Inside a lifting mast, a horizontal shelf carries the screw's drive and the lower end stops. The datum is the screw's axis, x forward.
- Behind, it joins an upright plate 168 mm wide, whose front face is at x −87.8.
- From below comes the drive's housing: a flange of 116 mm, a pilot of 84 mm that goes up through the shelf, and four M6 screws, in 7 mm holes of the flange, on a 100 mm circle at 45 degrees. It must be movable by 0.4 mm each way, to line up with the rails.
- On top stand two rubber buffers with M8 studs, 15 mm long, at x −39, y ±61. Together they may bear 4.0 kN.
- Two lugs, 20 mm wide at y ±20, join the front edge at x 63.6.
- Cables pass upward in the mast's front corners.
- Yearly need: 150.

The buffers' studs are 15 mm long, so 15.88 mm S235 plate holds their whole thread. In bending, 4,000 N at 49 mm from the upright plate gives 4,000 × 49 / (168 × 15.88² / 6) = 28 N/mm², without any help from gussets.

The outline is laser-cut: full width at the back, then tapering from 168 to 80 mm at the front. The cut corners let the cables by, and the front edge still takes both lugs.

The bore is cut 3 mm under size. After welding, a seat of 118 mm is milled 1 mm deep in the underside and the bore is opened to 84.8 mm, the seat square to the ground back of the bracket and the bore parallel to it. So the housing hangs true, however the welds have pulled. The 0.8 mm of play around its pilot is the adjustment asked for; the four screws then clamp it. Their threads are drilled and tapped in the same set-up as the bore, for the flange's 7 mm holes leave them only 0.1 mm beyond the 0.4 mm each way.

The part in CadQuery (millimetres):

```python
"""Drive shelf, drawn about the screw's axis with its underside at z = 0.

The constants for places along x are measured from a point 84 ahead of that axis; SCREW_X is taken off them.
"""

import cadquery as cq

T_COVER = 1.52
T_CHEEK = 12.7
T_SHELF = 15.88
ROUGH_GRIND = 0.5
SPOT = 1  # depth of a seat that is milled after welding
LEAD_IN = 0.5  # chamfer on the bore's lower mouth
ALIGN = 0.8  # play of the housing's pilot, on the diameter: it is set in line with the rails, then tightened
MAST_FRONT = -3
COLUMN_FRONT = MAST_FRONT - T_COVER - T_SHELF
RAIL_X = -184
BACK_T = T_CHEEK - ROUGH_GRIND
BRACKET_X, BRACKET_Y, BRACKET_TAPER, BRACKET_NOSE = RAIL_X + BACK_T, 84, -95, 40
BUFFER_X = -123
BUFFER_Y = 61
SCREW_X = -84
HOUSING_FLANGE = 116
HOUSING_PILOT = 84
HOUSING_CIRCLE = 100
SHELF_SEAT = HOUSING_FLANGE + 2


def bracket_plate(thickness):
    """Drawn about the screw's axis; cables pass its cut corners."""
    half = [(BRACKET_X - SCREW_X, BRACKET_Y), (BRACKET_TAPER - SCREW_X, BRACKET_Y), (COLUMN_FRONT - SCREW_X, BRACKET_NOSE)]
    return (
        cq.Workplane("XY")
        .polyline([*half, *((x, -y) for x, y in reversed(half))])
        .close()
        .extrude(thickness)
        .pushPoints([(BUFFER_X - SCREW_X, side * BUFFER_Y) for side in (-1, 1)])
        .circle(8 / 2)
        .cutBlind(thickness)
    )


shelf = (
    bracket_plate(T_SHELF)
    .moveTo(0, 0)
    .circle(SHELF_SEAT / 2)
    .cutBlind(SPOT)
    .moveTo(0, 0)
    .circle((HOUSING_PILOT + ALIGN) / 2)
    .cutBlind(T_SHELF)
)

# The bore's lower mouth, in the floor of the seat
r = HOUSING_CIRCLE / 2
shelf = shelf.edges(cq.selectors.BoxSelector((-r, -r, 0), (r, r, 2 * SPOT), boundingbox=True)).chamfer(LEAD_IN)

result = (
    cq.Workplane("XY")
    .add(shelf.findSolid())
    .polarArray(HOUSING_CIRCLE / 2, 45, 360, 4)
    .circle(6 / 2)
    .cutBlind(T_SHELF)
)
```
